A link rod in a robot arm has a bearing in each eye, and each needs a pin to join it to a forked casting. Both forks are alike.

Measure across the fork from the robot's middle plane, left positive. The right ear spans -30 to 4 mm and the left one 55 to 109 mm. Both are bored 45 mm. The left ear's outer face has six M8 threads on an 84 mm circle, and its machined seat is at least 112 mm across.

The bearing fills 5.5 to 53.5 mm and has a 35 mm bore. A loose sleeve, 35 mm inside and 45 mm outside, fills the right ear's bore from -30 to 5.5 mm. Sleeve and inner ring must be clamped endwise.

The rod pushes and pulls with up to 33 kN. The pin has to go in from the left, past the bearing. 2,400 a year.

The pin is stepped so that it enters from one side: 35 mm through the sleeve and bearing, 45 mm in the left ear, then a flange of 110 x 12 mm with six holes for M8 screws.

The step between the two diameters lies at 53.5 mm, against the bearing's inner ring. The thin end stops at -29 mm, 1 mm inside the sleeve's end. An M10 screw with a washer there draws sleeve, ring and step together.

Both ears support the pin. Even with the 33 kN taken as a point load over the 51 mm gap, bending is 33 kN x 51 mm / 4 = 420 N m. On 35 mm that makes 100 MPa, which is easy for 42CrMo4. It is turned, drilled and tapped in a jig, and ground on its journal.

CAD program (CadQuery, mm):

```python
"""Rod pin."""

import cadquery as cq

PLAY = 0.06                             # a spigot is so much under its bore
LEAD = 0.8                              # lead-in chamfers
PITCH = {4: 0.7, 6: 1, 8: 1.25, 10: 1.5, 12: 1.75, 16: 2, 20: 2.5}
CLEAR = {4: 4.5, 6: 6.6, 8: 9, 10: 11, 12: 13.5, 16: 17.5, 20: 22}

CRANK_Y, CRANK_EAR = (55, 94), (-30, 4)
ROD_Y = (CRANK_EAR[1] + CRANK_Y[0]) / 2
ROD_SEAT = (ROD_Y - 24, ROD_Y + 24)                     # the faces of the rod's bearings
ROD_PIN = [(35, -29, ROD_SEAT[1]), (45 - PLAY, ROD_SEAT[1], 109), (110, 109, 121)]


def half_section(steps):
    """The half section (r, z) of steps that grow upwards, with a lead-in on every edge that stands out."""
    line = [(0, steps[0][1])]
    for diameter, low, high in steps:
        r = diameter / 2
        line += [(r - LEAD, low), (r, low + LEAD), (r, high)]
    r, top = steps[-1][0] / 2, steps[-1][2]
    return line[:-1] + [(r, top - LEAD), (r - LEAD, top), (0, top)]


def end_thread(low, thread=10):
    """The tapped hole up into the low end, with its core drill's point."""
    r, core = thread / 2, (thread - PITCH[thread]) / 2
    depth = 2.4 * thread
    deep = depth + 2 * PITCH[thread]
    return (
        cq.Workplane("XZ", origin=(0, 0, low))
        .polyline([(0, -1), (r, -1), (r, depth), (core, depth), (core, deep), (0, deep + 0.6 * core)])
        .close()
        .revolve(360, (0, 0), (0, 1))
    )


result = (
    cq.Workplane("XZ")
    .polyline(half_section(ROD_PIN))
    .close()
    .revolve(360, (0, 0), (0, 1))
    .cut(end_thread(ROD_PIN[0][1]))
)

screw_holes = (
    cq.Workplane("XY", origin=(0, 0, 122))
    .polarArray(84 / 2, 0, 360, 6)
    .circle(CLEAR[8] / 2)
    .extrude(-14)
)
result = result.cut(screw_holes)
```
